In a scissor lift inside a low fork, this arm swings from 5° to 46° about a fixed foot pin. From that pin's axis, the slider pin at the top is 279.7 mm away, and the centre joint stands midway, 6.1 mm above the line between them. The foot runs on a bush of 16 x 18 x 10; the centre pin of 15 and the slider pin's stem of 10 are pressed in. Sideways there are 16.5 mm between the frame rail and the crossing arm. Lowered, a sheet lies 37.5 mm above the foot pin, the centre joint 19.1 and the slider pin 26. At the overload limit the centre joint pushes with 13 kN, 12 mm beside the arm's middle plane, and the slider with 0.9 kN. Each year takes 2,400.

The lowered sheet sets the outline. It leaves 18.4 mm above the centre joint and 11.5 above the slider pin, so the eyes there have radii of 18 and 11. The foot has more room and gets 15. Straight edges join the three.

The side offset decides the material. 13 kN x 12 mm = 156 N m bends the plate sideways. If one half of the arm took it all, the 21 x 10 mm left beside the centre hole would see 156,000 / 350 = 446 MPa. Bending in the plane (0.9 kN x 139 mm) and thrust add about 62 MPa each, 570 in all. S355 would yield. Quenched and tempered 42CrMo4 has at least 750 at this thickness.

At 10 mm the plate leaves 4.5 mm to the rail, for the centre pin's head, and 2 mm to the crossing arm, for a shim. It is bought ground and hardened, laser-cut, and its three holes are reamed in one jig, because their spacing keeps the fork level. Blackening does not change its thickness.

The model, in build123d:

```python
"""Outer arm."""

import math
from functools import cache
from build123d import *

ARM_L, ARM_T, ARM_RADII = 280, 10, (15, 18, 11)
ARM_CRANK = 2.5  # degrees: the raised centre eye starts the lower legs at 8 degrees, and takes a third off the thrust that raises the lowered fork
PIN_D = 16
SLIDER_STEM = 10
BUSH_WALL = 1
CENTRE_D = 15
ARM_CHORD = ARM_L * math.cos(math.radians(ARM_CRANK))


def rod(d, z0, z1, points=((0, 0),), plane=Plane.XY, mode=Mode.ADD):
    with Locations(plane), Locations(*[(x, y, (z0 + z1) / 2) for x, y in points]):
        Cylinder(d / 2, abs(z1 - z0), mode=mode)


def bore(d, z0, z1, points=((0, 0),), plane=Plane.XY):
    rod(d, z0, z1, points, plane, Mode.SUBTRACT)


ARM_EYES = [(0, 0), (ARM_CHORD / 2, ARM_L / 2 * math.sin(math.radians(ARM_CRANK))), (ARM_CHORD, 0)]


def scissor_arm(*bores):
    """Three eyes and the straight edges that touch them."""
    eyes, corners = [(Vector(at), r) for at, r in zip(ARM_EYES, ARM_RADII)], []
    for (a, ra), (b, rb) in zip(eyes, eyes[1:] + eyes[:1]):
        out = (b - a).normalized().rotate(Axis.Z, 90 + math.degrees(math.asin((rb - ra) / (b - a).length)))
        corners += [a + out * ra, b + out * rb]
    with BuildPart() as arm:
        with BuildSketch():
            Polygon(*reversed(corners), align=None)
            for at, r in eyes:
                with Locations(at):
                    Circle(r)
        extrude(amount=ARM_T / 2, both=True)
        for d, at in zip(bores, ARM_EYES):
            bore(d, -ARM_T, ARM_T, [at])
    return arm.part


@cache
def make_outer_arm():
    return scissor_arm(PIN_D + 2 * BUSH_WALL, CENTRE_D, SLIDER_STEM)


result = make_outer_arm()
```
